- Roller that takes up slack in a 10B-1 drive chain inside a closed, oiled case on an off-road rover.
- It turns on a fixed 27.96 mm pin. The pin stands on the inner face of a round lid (the datum) and ends in a 34 mm head, 48 mm from that face.
- The lid closes a 124 mm opening. The pin stands 36 mm off the opening's centre, and lid, pin and roller go in together.
- The chain is 18 mm wide. Its middle runs 13 mm from the datum in half of the places and 36 mm in the others; one part must serve both.
- Chain speed up to 0.9 m/s. At peak torque, with all slack taken up, the chain presses on the roller with 4.2 kN for short spells.
- 12 a year.

The opening sets the diameter. With the pin 36 mm off centre in a 124 mm hole, anything up to 52 mm passes, so I take 50. The two chain positions set the length: together they cover 4 to 45 mm from the lid, and a plain 47.5 mm roller serves both and keeps 0.5 mm of end play.

The roller is steel, with a pressed-in acetal bush that runs on the pin without a bearing. The steel is bored 32 mm and the bush 28.3 mm, which leaves walls of 9 mm and 1.85 mm. The bush is a plain tube as long as the roller, and is a piece of its own. Should it work loose, the lid and the pin's 34 mm head still keep it in. At 4.2 kN the mean pressure in the bore is 4,200 / (28 × 47.5) = 3.2 MPa. The chain never runs in the middle, so one end sees more, and wear there has to be watched: the bush has only its 1.85 mm to lose before steel meets the pin.

The outside is hardened to 50 HRC, because acetal is too soft for it. The chain rides on the edges of its plates, each about 1.6 mm thick, and the 4.2 kN lies on about one link. Even if its two edges bore along the whole 15.9 mm pitch, that would be 4,200 / (2 × 1.6 × 15.9) = 83 MPa, and acetal yields at about 65 MPa, so the chain would cut into it. Steel must bear more than that, since it hardly gives and a straight edge then touches the round only on a line across its thickness. The pressure there peaks at √(4,200 / (2 × 1.6) × 115,000 / (π × 25)) = 1,390 MPa, with 115,000 MPa for the stiffness of steel on steel. At 50 HRC steel yields at about 1,400 MPa in plain tension, and under such a line at about 1.67 times that, 2,300 MPa, so it holds. The price is more noise under the chain, and 0.44 kg with the bush where acetal alone would weigh 0.09 kg.

It is turned from 42CrMo4 rod and parted off, with 1 mm chamfers outside and 0.5 mm in the bore, and then hardened. The bush is pressed in after that and bored to 28.3 mm last, because the press fit closes it a little. The model below is the steel roller without its bush.

The part in CadQuery (millimetres):

```python
"""Tensioner."""

import cadquery as cq

LEAD_IN = 0.5
TENSIONER_D = 50
TENSIONER_L = 47.5
TENSIONER_BORE = 32  # for a pressed-in acetal bush, which is then bored 28.3 to run on the pin


def make_tensioner():
    """A roller that turns on its pin, between the port's lid and the pin's head. Steel, hardened to 50 HRC; its bush is a piece of its own."""
    return (
        cq.Workplane("XY")
        .circle(TENSIONER_D / 2)
        .extrude(TENSIONER_L)
        .faces("|Z")
        .edges()
        .chamfer(1)
        .faces(">Z")
        .workplane()
        .hole(TENSIONER_BORE)
        .edges(cq.selectors.RadiusNthSelector(0))
        .chamfer(LEAD_IN)
    )


result = make_tensioner()
```
